Two fixed steel pins in a servo's gearbox, 3 m6 in diameter, need their upper ends held by the plastic cover. The pins would wear and dent the plastic, so a bush goes between.

The cover has round seats, 7.0 mm across and 3.3 mm deep, open downward. Each pin ends at least 2.7 mm above the bush's lower face, and its last 0.24 mm is rounded. The cover is lowered over both pins at once and must come off again for service. Right below each bush a hardened gear turns on the pin at up to 700 rpm, and now and then its end face rubs upward. It must not touch the plastic. The worse-loaded pin, which reaches 3.2 mm into its bush, pushes sideways with 350 N at stall. There is grease. Quantity: 6,000 a year.

Brass C360 runs well against hardened steel and turns quickly from rod. The bore and the thrust face are cut in one holding, so they are square to each other.

The bush is 3.5 mm long in a 3.3 mm seat. It stands 0.2 mm proud, and the gear rubs on brass and never on the cover. The outside is 7.05 mm, a 0.05 mm press in the plastic, with a 0.3 mm chamfer to start it.

The bore is 3.03 mm. That play lets the cover slide over two pins at once, helped by a 0.3 mm chamfer at the mouth. On the worse-loaded pin, about 2.7 mm of the bore bears, so the pressure is 350 / (3 × 2.7) = 43 MPa. The pin doesn't turn, so this is a static load. The 7 mm outside spreads it to about 19 MPa on the plastic.

CAD program (build123d, mm):

```python
"""Pin bush."""

from build123d import *

LEAD_IN = 0.3
PIN_D = 3
BUSH_D = 7
BUSH_L = 3.5
BUSH_PRESS = 0.05
BUSH_PLAY = 0.03
ON_BASE = (Align.CENTER, Align.CENTER, Align.MIN)


def rims(part, z):
    """The edges of a part that lie flat at that height."""
    return [e for e in part.edges() if abs(e.bounding_box().min.Z - z) + abs(e.bounding_box().max.Z - z) < 1e-4]


def round_rims(part, z, *diameters):
    return [e for e in rims(part, z) if e.geom_type == GeomType.CIRCLE and any(abs(2 * e.radius - d) < 1e-4 for d in diameters)]


with BuildPart() as bush:
    Cylinder((BUSH_D + BUSH_PRESS) / 2, BUSH_L, align=ON_BASE)
    chamfer(rims(bush, BUSH_L), LEAD_IN)
    Hole((PIN_D + BUSH_PLAY) / 2)
    chamfer(round_rims(bush, 0, PIN_D + BUSH_PLAY), LEAD_IN)

result = bush.part
```
